Leaves swept into a pool robot's basket must not drift out again. Design the gate that the current pushes open and that otherwise stays shut.

Origin on the pivot, at the craft's middle: x across, y aft, z up, in mm. The basket is 185 wide inside at the pivot and 189 at z 10, where its corner radii end; its floor is at z -18.5, with 28.5 corner radii. Two grooved pins, 3 across, come through its sides and end at x ±85. Water stands at z 30.

A sill with its front face at y 0.75 and its top at z -13.5 stops the gate upright. Fins at x ±45 stop it at 70 degrees, top aft. It carries a foam strip, 80 x 16 x 8, centred at z 20 on the aft face, and a steel strip, 80 x 9 x 1.5, at z -6 on the forward face, with screw holes at x ±30.

Closing moments are only 0.5 to 2 N mm. When the craft hangs bow down, 2 kg of debris leans on the gate from behind. 20,000 a year.

With so little moment to close it, the gate must weigh almost nothing in water. ABS is only about 5% denser than water, so I mould a plate just 1.5 mm thick.

It reaches 48 mm above the pivot, 18 above the water, to hold floating leaves. At 70 degrees its top drops to z 16, about 14 mm under the surface, and leaves pass over. Below the pivot it reaches 16 mm, lapping the sill by 2.5, with its corners cut to clear the basket's radii.

Hanging, 20 N of debris acts about 16 mm above the pivot, and the sill answers with 22 N. The pins carry 42 N together, which bends the gate by 42 × 190 / 8 = 1.0 N m. A spine 9 mm high and 1.6 thick runs into both pin lugs and keeps this near 20 MPa.

The lugs grip the pins over 5.3 mm. Two bosses on the aft side take the steel strip's screws.

The part in CadQuery (millimetres):

```python
"""Flap. A weir behind the paddle, about its pivot. Float and weight shut it with 0.5 to 2.1 N mm; the flow opens it with 1.1 to 3.8."""

import math
import cadquery as cq

RIB_DRAFT = 0.6
FINE_DRAFT = 0.55
RIB_T = 1.6
PILOT = 2.3
BOSS_D = 6
FLAP_HALF = 93
FLAP_UP = 48
FLAP_DOWN = 16
FLAP_T = 1.5
LUG_X = 90.3
LUG_R = 3.2
SPINE_H = 9
WEIGHT_DROP = 6
WEIGHT_SCREW_X = 30
PIN_D = 3
PIN_L = 12
PIN_X = 97
PIN_FLOOR_X = PIN_X - PIN_L  # driven home, its head stands 0.8 off the basket
BOTH = (1, -1)


def barrel(r, x0, x1):
    """A cylinder that lies across the craft."""
    return cq.Workplane("YZ", origin=(min(x0, x1), 0, 0)).circle(r).extrude(abs(x1 - x0))


half = [(LUG_X - 15, -FLAP_DOWN), (LUG_X - 4, -FLAP_DOWN / 2), (LUG_X, -LUG_R - 0.5), (LUG_X, LUG_R + 0.5), (FLAP_HALF, FLAP_UP)]
flap = (
    cq.Workplane("XZ")
    .polyline([*half, *[(-x, z) for x, z in half[::-1]]])
    .close()
    .extrude(FLAP_T / 2, both=True)
    .edges("|Y")
    .edges(">Z")
    .fillet(3)
)

spine = (
    cq.Workplane("XZ", origin=(0, -FLAP_T / 2, 0))
    .rect(2 * (LUG_X - 2), RIB_T)  # it runs into both lugs
    .extrude(SPINE_H, taper=RIB_DRAFT)
)
flap = flap.union(spine)

for s in BOTH:
    flap = flap.union(barrel(LUG_R, s * (PIN_FLOOR_X - 2), s * LUG_X))
    flap = flap.cut(barrel(PIN_D / 2, s * PIN_FLOOR_X, s * LUG_X))

    screw = cq.Workplane("ZX", origin=(s * WEIGHT_SCREW_X, -FLAP_T / 2, -WEIGHT_DROP))
    boss = screw.circle(BOSS_D / 2).extrude(8.5, taper=math.degrees(math.atan(0.15 / 8.5)))
    pilot = screw.circle((PILOT + 0.1) / 2).extrude(7.3, taper=FINE_DRAFT)
    flap = flap.union(boss).cut(pilot)

result = flap
```
